One spring has to do two things in a lever hoist: press a pawl onto its ratchet, or, when a control lever is thrown, hold the pawl off. In both cases it must also keep the control lever at its stop.

Pawl and lever turn on the same shaft. Angles are below the line from the shaft toward the hand grip.
- Lever: 1.5 mm hole, 12 mm from the shaft's axis, at 10° for lifting and 53° for lowering.
- Pawl: 1.5 mm hole, 21 mm out, at 35° on the ratchet and 18° when held off.
- The faces with the holes are 8 mm apart, and both holes are 7 mm deep. Between the faces a boss of 7 mm radius surrounds the shaft.
- A wall stands 24 mm from the shaft, toward the grip.

A finger must be able to throw the lever. Dirt and water get in. 3,000 a year.

The two holes are closest, 9 mm apart, when they line up with the shaft. A spring that pushes them apart therefore snaps over centre and serves both settings. That is a hairpin with a coil at its bend.

It is CNC formed from 1.2 mm spring steel wire and phosphated. The coil has a mean radius of 4 mm and about 3.5 turns. Its rate is 206,000 × 1.2⁴ / (64 × 8 × 3.45), or 242 N mm per radian. Formed 33° wider open than it sits, it pushes with about 12 N, light enough for a finger.

The legs are 12 mm long. The coil lies on the side away from the grip; on the other side its centre would be 24.5 mm out, in the wall. There it clears the boss by 1.6 mm. Coil and legs take up about 5.5 of the 8 mm between the faces. Both ends turn square into their holes, with an inside radius of 1.5 wire diameters.

The model, in CadQuery:

```python
"""Drive spring."""

from math import asin, atan, cos, degrees, hypot, radians, sin
import cadquery as cq


def polar(radius, angle):
    return radius * cos(radians(angle)), radius * sin(radians(angle))


REVERSE_Y = (2, 9)
COIL_LEAD = 6  # degrees over which a coil eases into its pitch
TOGGLE_WIRE = 1.2
TOGGLE_REACH = 12
TOGGLE_COIL_R = 4
TOGGLE_ON_LEVER, TOGGLE_ON_PAWL = polar(12, -10), polar(21, -35)


def turned(vector, axis, angle):
    """A vector turned about a unit axis square to it."""
    return vector * cos(radians(angle)) + axis.cross(vector) * sin(radians(angle))


def wire_path(rows, start, heading, toward):
    """The centre line of a bent wire, in lines and arcs; a bend with a pitch is a coil."""
    at, edges = start, []
    for word, amount, *bend in rows:
        if word == "TURN":
            toward = turned(toward, heading, amount)
        elif word == "FEED":
            end = at + heading * amount
            edges.append(cq.Edge.makeLine(at, end))
            at = end
        else:
            (radius, pitch), axis, begin = bend, heading.cross(toward).normalized(), at
            lead, arcs = (COIL_LEAD, 2 * int(amount // 90 + 1)) if pitch else (0, int(amount // 91) + 1)
            angles = [lead + (amount - 2 * lead) * k / arcs for k in range(arcs + 1)]
            for angle in (angles + [amount]) if pitch else angles[1:]:
                rise = pitch * amount / 360 * min((angle - lead / 2) / (amount - lead), 1)
                end = begin + (toward - turned(toward, axis, angle)) * radius + axis * rise
                edges.append(cq.Edge.makeTangentArc(at, heading, end))
                at, heading = edges[-1].positionAt(1), edges[-1].tangentAt(1)
            toward = axis.cross(heading).normalized()
    return cq.Wire.assembleEdges(edges)


def bent_wire(d, rows, start, heading, toward):
    path = wire_path(rows, start, heading, toward)
    return (
        cq.Workplane(cq.Plane(origin=start, normal=heading))
        .circle(d / 2)
        .sweep(path, transition="transformed")
    )


def way(angle):
    return cq.Vector(cos(radians(angle)), 0, sin(radians(angle)))


def toggle_wire():
    """A hairpin that pushes its two ends apart, one in the reverse lever and one in the drive pawl; its coil swings away from the yoke's wall."""
    dx, dz = (a - b for a, b in zip(TOGGLE_ON_PAWL, TOGGLE_ON_LEVER))
    spread = degrees(asin(hypot(dx, dz) / 2 / hypot(TOGGLE_REACH, TOGGLE_COIL_R)) - atan(TOGGLE_COIL_R / TOGGLE_REACH))
    knee, leg, end = ("BEND", 90, 2 * TOGGLE_WIRE, 0), ("FEED", TOGGLE_REACH - 2 * TOGGLE_WIRE), 5.5
    rows = [("FEED", end), knee, leg, ("TURN", -90), ("BEND", 3.5 * 360 - 2 * spread, TOGGLE_COIL_R, -1.25), leg, ("TURN", -90), knee, ("FEED", end)]
    start = cq.Vector(TOGGLE_ON_LEVER[0], REVERSE_Y[1] - end - 0.5, TOGGLE_ON_LEVER[1])
    return TOGGLE_WIRE, rows, start, cq.Vector(0, 1, 0), way(degrees(atan(dz / dx)) - 90 + spread)


result = bent_wire(*toggle_wire())
```
